- Holds one of the two bearings beside each wheel of a rail cart. One design for both sides of all four wheels; 480 a year.
- Datum: axle line, and distance from the wheel's middle.
- Bearing 80 x 170 x 58, from 81 to 139; its outer ring must float slightly. Cover joint at 145, six M10 on a 196 circle, spigot 170.
- Shaft seal 100 x 120 x 12 on the wheel's side. A turning collar, 140 across, ends at 57. Outside 284 across, the wheel reaches to 60.
- The frame offers two tongues at right angles, above and beside the axle, 39.4 wide and 7 high, centred at 106. Their faces are 120 from the axle. Each runs from 55 past the axle, toward the corner between them, to 160 the other way. An M20 bolt passes each, 130 along from the axle on the long side.
- Load: 37 kN up, 6 kN along the track either way, 7.3 kN along the axle.
- The bearing is greased in service. Mill dust.
- The shop's boring head stops at 150 mm.

If the box is the same seen from either seat, one casting fits everywhere. So both feet, the cover screws and the grease hole are symmetrical about the diagonal. Ductile iron, sand-cast round a core, gives the feet and the ring in one piece and takes shocks from rail joints.

Each foot has a groove 40 wide and 5 deep that sits on the frame's tongue and holds the box along the axle. The upper foot covers the axle line, so the 37 kN pass in compression and the upper bolt only clamps. The feet are 35 mm thick, which leaves 30 mm between bolt head and groove.

The ring is 224 across, which leaves 8 mm of iron outside the M10 threads, as much as the 196 circle leaves between them and the bearing's seat. A boss of 146 stands 8 mm out toward the wheel, to 2 mm from the turning collar, and shields the seal.

Bore, cover face and grooves are milled in one set-up, which keeps the axle true to both seats. The 170 mm seat is beyond the boring head, so it is milled to size on a circular path in that same set-up.

CAD program (CadQuery, mm):

```python
"""Bearing box. The z axis is the axle line and runs away from the wheel; z = 0 lies 67 from the wheel's middle. The feet seat toward +x and +y."""

from math import cos, pi, radians, sqrt, tan
import cadquery as cq

ROLLER_D = 170
ROLLER_W = 58
RING_PLAY = 0.02
ROLLER_SEAT = ROLLER_D + RING_PLAY  # the ring floats 0.4 between the shoulder and the cover's spigot
BOX_W = 78
BOX_D = 224
BOX_FACE = 125
FOOT_T, FOOT_END, FOOT_HEEL, BOX_BOLT = 35, 160, 55, 130
FOOT_STOCK, BOX_DRAFT, SEAT_CUT_R, SEAT_CUT_END = 3, 1.2, 10, 102
BOX_BOSS_D, BOX_BOSS_H, BOX_WALL, BOX_LIP_D = 146, 8, 14, 104
TONGUE_W = 40
TONGUE_H = 5
BOX_SEAL = (100, 120, 12)
BOX_SEAL_Z = -2
COVER_SCREWS = 6
COVER_CIRCLE = 196
NIPPLE_Z = BOX_WALL + ROLLER_W / 2
NIPPLE_R = (BOX_FACE + FOOT_HEEL) * cos(pi / 4)
DRAFT, ROOT_R = 1.5, 3  # the boss's draft in degrees; its root is rounded with half of ROOT_R
CLEARANCE = {3: 3.4, 4: 4.5, 5: 5.5, 6: 6.6, 8: 9, 10: 11, 12: 13.5, 16: 17.5, 20: 22}
X, Y, Z = cq.Vector(1, 0, 0), cq.Vector(0, 1, 0), cq.Vector(0, 0, 1)


def turned(points):
    """A round piece from its half section (radius, z)."""
    return cq.Workplane("XZ").polyline(points).close().revolve(360, (0, 0, 0), (0, 1, 0))


def tapped(d, face, way, depth, drilled):
    """Blind tapped hole that enters the face at that z and runs the given way."""
    core = d - {8: 1.2, 10: 1.5, 12: 1.8}[d]
    hole = [(0, 0), (d / 2, 0), (d / 2, depth), (core / 2, depth), (core / 2, drilled), (0, drilled + core / 2 * tan(radians(20)))]
    return turned([(r, face + way * z) for r, z in hole])


def box_casting():
    """Alike about its diagonal, so that one box serves both sides of all four wheels. It is parted at half its width."""
    face, seat = BOX_FACE + FOOT_STOCK, BOX_FACE - FOOT_T - FOOT_STOCK
    # the crotches between the feet and the round body are rounded with crotch_r
    body_r, crotch_r = BOX_D / 2, 10
    crotch_y = seat - crotch_r
    crotch_x = -sqrt((body_r + crotch_r) ** 2 - crotch_y ** 2)
    share = body_r / (body_r + crotch_r)
    touch = (crotch_x * share, crotch_y * share)
    boss_foot = BOX_BOSS_D / 2 + BOX_BOSS_H * tan(radians(DRAFT))
    return (
        cq.Workplane("XY", origin=(0, 0, BOX_W / 2))
        .moveTo(-FOOT_END, seat)
        .lineTo(crotch_x, seat)
        .tangentArcPoint(touch, relative=False)
        .threePointArc((-body_r * cos(pi / 4), -body_r * cos(pi / 4)), (touch[1], touch[0]))
        .tangentArcPoint((seat, crotch_x), relative=False)
        .lineTo(seat, -FOOT_END)
        .lineTo(face, -FOOT_END)
        .lineTo(face, FOOT_HEEL - FOOT_STOCK)
        .lineTo(FOOT_HEEL - FOOT_STOCK, face)
        .lineTo(-FOOT_END, face)
        .close()
        .extrude(BOX_W / 2, both=True, taper=BOX_DRAFT)
        .union(turned([(0, 0), (boss_foot, 0), (BOX_BOSS_D / 2, -BOX_BOSS_H), (0, -BOX_BOSS_H)]))
        .edges("%CIRCLE")
        .filter(lambda e: abs(e.radius() - boss_foot) < 0.01)
        .fillet(ROOT_R / 2)
    )


BOX_BORE = [(BOX_LIP_D / 2, -BOX_BOSS_H), (BOX_LIP_D / 2, BOX_SEAL_Z), (BOX_SEAL[1] / 2, BOX_SEAL_Z),
            (BOX_SEAL[1] / 2, BOX_WALL - 1), (BOX_SEAL[1] / 2 + 1, BOX_WALL),
            (ROLLER_SEAT / 2, BOX_WALL), (ROLLER_SEAT / 2, BOX_W - 1), (ROLLER_SEAT / 2 + 1, BOX_W)]
COVER_TAP, COVER_DRILL, NIPPLE_TAP = 20, 26, 12

part = box_casting().cut(turned([(0, -BOX_BOSS_H), *BOX_BORE, (0, BOX_W)]))

cover_hole = tapped(10, BOX_W, -1, COVER_TAP, COVER_DRILL).val()
part = part.cut(
    cq.Workplane("XY")
    .polarArray(COVER_CIRCLE / 2, 15, 360, COVER_SCREWS)
    .eachpoint(lambda loc: cover_hole.moved(loc))
)

for face, along in ((Y, X), (X, Y)):
    foot = cq.Workplane(cq.Plane(face * BOX_FACE - along * BOX_BOLT + Z * (BOX_W / 2), along, face))
    part = part.cut(foot.rect(4 * FOOT_END, 2 * BOX_W).extrude(2 * FOOT_STOCK))
    part = part.cut(foot.rect(4 * FOOT_END, TONGUE_W).extrude(-TONGUE_H))
    part = part.cut(foot.circle(CLEARANCE[20] / 2).extrude(-FOOT_T))
    # the seat of the bolt's head
    part = part.cut(
        cq.Workplane(cq.Plane(face * (BOX_FACE - FOOT_T - SEAT_CUT_R) - along * FOOT_END, along, Z))
        .slot2D(2 * (FOOT_END - SEAT_CUT_END) + 2 * SEAT_CUT_R, 2 * SEAT_CUT_R)
        .extrude(BOX_W)
    )

# grease way, M10 x 1
diagonal = (X + Y).normalized()
nipple = cq.Workplane(cq.Plane(diagonal * NIPPLE_R + Z * NIPPLE_Z, Z, diagonal))
part = part.cut(nipple.circle(5).extrude(-NIPPLE_TAP))
part = part.cut(nipple.circle(4.5).extrude(-(NIPPLE_R - ROLLER_D / 2 + 1)))

result = part
```
